The battery must not creep forward or back on the deck when the vehicle brakes or jolts. A strap over its top already holds it down and sideways; this part does the rest.

From the battery's centre on the deck, x across and y along the vehicle:
- Battery: 260 mm in x, 170 mm in y, 210 mm high, 9.5 kg, lower edges rounded to 5 mm.
- The strap's feet, 30 mm wide, lie on the part out to x = ±162. An M6 bolt passes each foot at x = ±153, y = 0, and goes on into the frame.
- A wall stands at y = -98.

Take 280 N fore and aft, which is 3 g. The bay is dry, though mist can enter. 40 a year.

A shallow channel does it: a floor with one lip in front of the battery and one behind. I cut it from 1.2 mm 5052-H32 and fold it twice.

The lips stand 20 mm high, so they bear on the battery's flat side above its 5 mm rounded edge. If 280 N acts near a lip's top, about 19 mm up, the fold sees 5.3 N m. Over the 260 mm of lip that the battery covers, that is some 85 MPa, under half of the sheet's yield. Inside, the lips leave 1.7 mm of play on each side of the battery.

The floor is 330 mm long, just past the strap's feet, so they press on metal over their whole area. Two 6.6 mm holes let the strap's own bolts hold the tray, and it needs no others. It is specified bare for the dry bay; anodising would guard it against mist.

CAD program (build123d, mm):

```python
"""Battery tray."""

from build123d import *

SIDES = (1, -1)
CLEAR = {3: 3.4, 4: 4.5, 5: 5.5, 6: 6.6, 10: 11}
STRAP_X = 153  # the strap's bolts
THIN = 1.2
BATTERY = (260, 170, 210)
TRAY_L = 330
TRAY_LIP = 20


def folded(points, t, r):
    """Section of a bent sheet: the points run along one face, the metal lies t to their left; r is the inside radius."""
    face = [Vector(p) for p in points]
    ways = [(b - a).normalized() for a, b in zip(face, face[1:])]
    left = [Vector(-w.Y, w.X) for w in ways]
    shift = [left[0], *((a + b) / (1 + a.dot(b)) for a, b in zip(left, left[1:])), left[-1]]
    back = [p + s * t for p, s in zip(face, shift)]
    with BuildSketch() as section:
        Polygon(*face, *back[::-1], align=None)
        for k in range(1, len(face) - 1):
            hollow, round_side = (back, face) if ways[k - 1].cross(ways[k]).Z > 0 else (face, back)
            fillet(section.vertices().sort_by_distance(hollow[k])[0], r)
            fillet(section.vertices().sort_by_distance(round_side[k])[0], r + t)
    return section.sketch


def pierced(plane, depth, *groups):
    """Round holes square to the plane, depth to each side; each group is a diameter and its places."""
    with BuildSketch(plane) as holes:
        for d, places in groups:
            with Locations(*places):
                Circle(d / 2)
    extrude(holes.sketch, amount=depth, both=True, mode=Mode.SUBTRACT)


half = BATTERY[1] / 2 + 2 * THIN + 0.5
with BuildPart() as tray:
    extrude(Plane.YZ * folded([(-half, TRAY_LIP), (-half, 0), (half, 0), (half, TRAY_LIP)], THIN, THIN), amount=TRAY_L / 2, both=True)
    pierced(Plane.XY, 2 * THIN, (CLEAR[6], [(s * STRAP_X, 0) for s in SIDES]))

result = tray.part
```
